An air cylinder of 20 mm bore needs a soft stop at each end of its stroke, and one part should serve both: 40,000 a year.
- At either end the hard faces must stop 1.5 mm apart.
- Upper place: round a 7.955 mm rod, on a flat plate; the rod's last 0.8 mm tapers to 7.555 mm at the plate. The stop meets the flat end of a bush, 14 mm outside and 8 mm inside.
- Lower place: on a flat cover with a central peg. From the cover's face, the peg has a neck 7.7 mm across and 0.7 high, then a head 8.6 across up to 1.2 mm. The piston lands on top.
- It must stay in place without glue.
- Load: 220 N, 150 times a minute, in greased air.
- The piston must start away from it with full force.

A stop that is stretched over a rod and snapped over a peg has to be elastic and tough, so I mould it in thermoplastic polyurethane.

The ring is 15 mm across and 1.5 thick. A lip 0.7 mm high with a 7.7 mm hole grips the rod's taper in one place and snaps under the peg's head in the other. Above the lip the hole widens to 9 mm, which takes in the 8.6 mm head and leaves it 0.3 mm below the landing face.

Against the bush, about 75 mm² of ring carries the 220 N, or 3 MPa. Four notches, 1.2 wide and 0.3 deep, cross the landing face. Without them the ring would keep air off the middle of the piston, and it would start on the area outside 15 mm only.

The model, in CadQuery:

```python
"""Bumper."""

import cadquery as cq

BUMPER_D, BUMPER_BORE, BUMPER_T, BUMPER_SINK_D, BUMPER_LIP = 15, 7.7, 1.5, 9, 0.7
VENT_W, VENT_DEPTH = 1.2, 0.3  # let the air onto the whole piston while it lies on a bumper

bumper = (
    cq.Workplane("XY")
    .circle(BUMPER_D / 2)
    .extrude(BUMPER_T)
    .faces(">Z")
    .workplane()
    .cboreHole(BUMPER_BORE, BUMPER_SINK_D, BUMPER_T - BUMPER_LIP)
    .faces(">Z")
    .workplane()
    .polarArray(BUMPER_D / 2, 0, 360, 4)
    .rect(BUMPER_D / 2, VENT_W)
    .cutBlind(-VENT_DEPTH)
)

result = bumper
```
